A packing machine of about 60 kg stands on two plate legs, one at each end. Design the bar that spreads each leg's load to two levelling feet. We need 50 a year.

Measure from the middle of the leg. Its lower edge is 12 mm thick, 144 mm wide and 45 mm above the floor, with M6 threads in it 50 mm to the front and 50 mm to the rear. Each foot has an M10 stud and a 40 mm pad. The control box hangs behind the machine, so put the feet at least 280 mm in front and 320 mm behind. The machine may be 750 mm deep in all.

One bar carries 300 N. The room is dry, and the floors are uneven.

The bar works as a beam between its feet, so I start with bending. I put the feet 290 mm in front and 330 mm behind, which makes the bar 660 mm long.

With 300 N near the middle, the moment is 300 × 290 × 330 / 620 = 46 N m. A flat bar 30 wide and 20 mm high has a section modulus of 2,000 mm³, so the stress is 23 MPa, or 25 MPa beside the screw holes. It sags about 1 mm. The stress is low for 6061-T6.

Flat bar needs only sawing, drilling and tapping. Two 6.6 mm holes take screws up into the leg. Two M10 threads run through the full 20 mm for the feet, so their height is set by turning the studs. The underside stays 25 mm above the floor, which leaves room for screw heads and lock nuts.

The part in FreeCAD (millimetres):

```python
"""Foot bar. X and Y run from the middle of the leg, Y to the rear; Z runs up from the machine's deck, 900 above the floor."""

import FreeCAD as App
import Part
from FreeCAD import Vector

UP = Vector(0, 0, 1)
DOWN = Vector(0, 0, -1)
DECK = 900  # height of the machine's deck above the floor
LEG_LOW = 45 - DECK
FOOT_Y, FOOT_BAR_W, FOOT_BAR_T = (-290, 330), 30, 20
CLEAR = {3: 3.4, 4: 4.5, 5: 5.5, 6: 6.6, 8: 9, 10: 11}


def pair(pitch, middle=0):
    return middle - pitch / 2, middle + pitch / 2


bar = Part.makeBox(FOOT_BAR_W, FOOT_Y[1] - FOOT_Y[0] + 40, FOOT_BAR_T,
                   Vector(-FOOT_BAR_W / 2, FOOT_Y[0] - 20, LEG_LOW - FOOT_BAR_T))
holes = [Part.makeCylinder(CLEAR[6] / 2, 35, Vector(0, y, LEG_LOW - FOOT_BAR_T), UP) for y in pair(100)]
for y in FOOT_Y:
    holes.append(Part.makeCylinder(10 / 2, FOOT_BAR_T, Vector(0, y, LEG_LOW), DOWN))

result = bar.cut(holes)
Part.show(result)
```
